In a small flying car, two upright side rails need a tie across their tops, and the radio's wire aerial between them needs a guard. Datum: the floor midway between the axles, nose toward -y, mm.

- Rail tops: z 41, at x ±36, about 0.8 mm wide. Each has pegs of 1.58 mm at y -16 and 11, 1.4 mm high.
- A battery bay's roof at z 24.4 can give support at (±8.4, -33.9) and (±8.4, 11.5).
- The aerial runs along x 0 at z 37.8, from y -28 to -6.
- Tall plugs and their leads stand at x ±17, y -26 and 4, and need open air above them.
- Rotor discs of 40 mm turn at (±21, -63.5) and (±21, 35.5), at the deck's height.
- Load: a 2.6 mm post of the body presses down with up to 20 N at (36, -3.5) or (-36, -3.5).
- 100,000 a year.

I make one flat PP moulding: a narrow hood over the aerial, two cross beams and a strip along each rail. The plate is 0.8 mm thick. Its 1.5 mm holes press onto the 1.58 mm pegs, so it needs no screws.

The 20 N goes straight through the plate into the rail: 20 / (0.8 × 2.6) is about 10 MPa, which PP bears. The beams therefore only have to tie the rails. They are 4 mm wide with a rib 2.2 mm deep underneath, and they pass clear of the plugs. The rear beam's edge is at y 13, 2.5 mm from the rear blades.

The hood is 19 mm wide, with 2.8 mm skirts along its sides and 9 mm walls at its ends. Four thin legs stand on the bay's roof and hold it up in the middle. Windows save mass; the front one leaves part of the aerial open from above.

The model, in CadQuery:

```python
"""Deck. The hood over the aerial, with the cross beams that tie the side rails together."""

from math import radians, tan
import cadquery as cq

DRAFT = 0.6
RIB = 0.8
RAIL_X = 36
RAIL_YS = (-16, 11)
RAIL_TOP = 41
BAY_TOP = 23.6
DECK_T = 0.8
PEG_HOLE = 1.5
HOOD_X, HOOD_YS, BEAM_W = 9.5, (-35, 12.6), 4

front, rear = HOOD_YS
hood_length = rear - front
beam_pitch = RAIL_YS[1] - RAIL_YS[0]

# workplanes at the underside of the deck, centred on the hood and on the rails
on_hood = cq.Workplane("XY", origin=(0, (front + rear) / 2, RAIL_TOP))
on_rails = cq.Workplane("XY", origin=(0, sum(RAIL_YS) / 2, RAIL_TOP))

hood = on_hood.rect(2 * HOOD_X, hood_length).extrude(DECK_T).edges("|Z").fillet(1)
rails = (
    on_rails.rarray(2 * RAIL_X, 1, 2, 1)
    .rect(BEAM_W, beam_pitch + BEAM_W)
    .extrude(DECK_T)
    .edges("|Z")
    .fillet(1.8)
)
beams = on_rails.rarray(1, beam_pitch, 1, 2).rect(2 * RAIL_X, BEAM_W).extrude(DECK_T)

front_window = (
    cq.Workplane("XY", origin=(0, -25.5, RAIL_TOP))
    .rect(13, 13)
    .extrude(DECK_T)
    .edges("|Z")
    .fillet(1.5)
)
rear_windows = (
    on_rails.rarray(8, 1, 2, 1)
    .rect(5.6, 21)
    .extrude(DECK_T)
    .edges("|Z")
    .fillet(1.5)
)
peg_holes = (
    on_rails.rarray(2 * RAIL_X, beam_pitch, 2, 2).circle(PEG_HOLE / 2).extrude(DECK_T)
)

deck = (
    hood.union(beams)
    .union(rails)
    .cut(front_window)
    .cut(rear_windows)
    .cut(peg_holes)
)

# skirts of the hood, deeper at its ends, and a rib under each beam
side_skirts = (
    on_hood.rarray(2 * HOOD_X - 1.5, 1, 2, 1)
    .rect(0.9, hood_length - 0.8)
    .extrude(-2.8, taper=DRAFT)
)
end_skirts = (
    on_hood.rarray(1, hood_length - 1.8, 1, 2)
    .rect(2 * HOOD_X - 0.6, 1)
    .extrude(-9, taper=DRAFT)
)
rib_x0, rib_x1 = HOOD_X - 1, RAIL_X - 1.8
ribs = (
    on_rails.rarray(rib_x0 + rib_x1, beam_pitch, 2, 2)
    .rect(rib_x1 - rib_x0, 0.85)
    .extrude(-2.2, taper=DRAFT)
)

# the hood stands on the bay's roof
post_height = RAIL_TOP - BAY_TOP - RIB
post = cq.Solid.makeCone(
    1.7 / 2,
    1.7 / 2 - post_height * tan(radians(DRAFT)),
    post_height,
    cq.Vector(0, 0, 0),
    cq.Vector(0, 0, -1),
)
posts = on_hood.rarray(2 * (HOOD_X - 1.1), hood_length - 2.2, 2, 2).eachpoint(
    lambda loc: post.moved(loc), True
)

result = deck.union(side_skirts).union(end_skirts).union(ribs).union(posts)
```
